A life-size figure stands on a robot's deck on two legs, and this is the lower half of each. Datum is the centre of the level foot plate's top, 100 mm wide and 110 long, with M8 heads 36 mm to each side and 40 mm fore and aft. The knee lies 60 mm forward and 261 mm up. There the thigh, a 40 mm square steel tube with 2 mm walls, leans back 41° from upright. A visitor leaning on the figure puts 119 N·m on each foot, fore and aft. A cover round the leg leaves 89 mm of width and 71 mm of depth, with cables running in front. Its screw must cross the shin 160 mm up its length, from side to side, through a 10 mm sleeve. Forty a year, outdoors.

The thigh sets the natural choice: the same 40 × 40 × 2 square tube in S235, so the walls meet at the knee and weld cleanly. At the foot, 119 N·m on about 3,470 mm³ gives 34 MPa, against a yield of 235. The tube leaves over 15 mm in front for cables within the cover.

From foot to knee the centre line is 268 mm long and leans 12.9° forward. The lower end is cut to that angle, so it stands flat on the foot plate and clears the screw heads by over 17 mm. The upper end is cut at 27.1°, half of the 54.3° between shin and thigh, which gives both tubes the same outline at the joint.

One 10.2 mm hole crosses the side walls for the sleeve. There it lies at the middle of the depth, where fore-and-aft bending stresses the wall least. Saw and drill jig do all the work before welding and powder coating.

The model, in build123d:

```python
"""Shin tube, drawn upright: z runs up its centre line from the datum, x points back and y to the side."""

import math
from build123d import *

SOLE_Y, KNEE, HIP = 80, (20, 667), (130, 792)  # the leg's centre line in the robot's own axes, y to the back and z up from the floor: y at the deck, then (y, z)
FOOT_T = 6.35
HEAVY = 9.53
FIGURE_TUBE = (40, 40, 2, 4)
SLEEVE_HOLE = 10.2
FRAME_TOP = 390
BREATHER = 4
sin, cos, tan = (lambda degrees, f=f: f(math.radians(degrees)) for f in (math.sin, math.cos, math.tan))
ANKLE_Z = FRAME_TOP + HEAVY + FOOT_T
SHIN_LEAN = math.degrees(math.atan2(KNEE[0] - SOLE_Y, KNEE[1] - ANKLE_Z))
THIGH_LEAN = math.degrees(math.atan2(HIP[0] - KNEE[0], HIP[1] - KNEE[1]))


def at(point, axis=(0, 0, 1), x=None):
    """The place whose z points along axis."""
    return Location(Plane(point, x_dir=x, z_dir=axis))


def pins(places, d, start, end, mode=Mode.ADD):
    """Round bosses from start to end along each place's z, in the part being built."""
    with Locations(*[place * Pos(0, 0, (start + end) / 2) for place in places]):
        return Cylinder(d / 2, abs(end - start), mode=mode)


def holes(places, d, start, end):
    return pins(places, d, start, end, Mode.SUBTRACT)


def tube(section, length, start=0, end=0):
    """Box tube along z from 0, with its two mitres."""
    wide, high, wall, corner = section
    with BuildPart() as body:
        with BuildSketch(Plane.XY.offset(-wide)):
            RectangleRounded(wide, high, corner)
            RectangleRounded(wide - 2 * wall, high - 2 * wall, corner - wall, mode=Mode.SUBTRACT)
        extrude(amount=length + 2 * wide)
        split(bisect_by=Plane((0, 0, 0), z_dir=(-sin(start), 0, cos(start))), keep=Keep.TOP)
        split(bisect_by=Plane((0, 0, length), z_dir=(-sin(end), 0, cos(end))), keep=Keep.BOTTOM)
    return body.part


def across(section, heights, way=(1, 0, 0)):
    """Places on a tube's face, for holes through both walls."""
    return [at((way[0] * section[0] / 2, way[1] * section[1] / 2, z), way) for z in heights]


SHIN_L = math.dist((SOLE_Y, ANKLE_Z), KNEE)
KNEE_MITRE = (THIGH_LEAN - SHIN_LEAN) / 2
SHIN_PIN = 160
SHIN_HOLES = across(FIGURE_TUBE, [SHIN_PIN], (0, 1, 0))
length = SHIN_L
places = SHIN_HOLES
start = SHIN_LEAN
end = -KNEE_MITRE
vents = ()

with BuildPart() as piece:
    add(tube(FIGURE_TUBE, length, start, end))
    holes(places, SLEEVE_HOLE, -FIGURE_TUBE[0], 0)
    if vents:
        holes(vents, BREATHER, -FIGURE_TUBE[2], 0)

result = piece.part
```
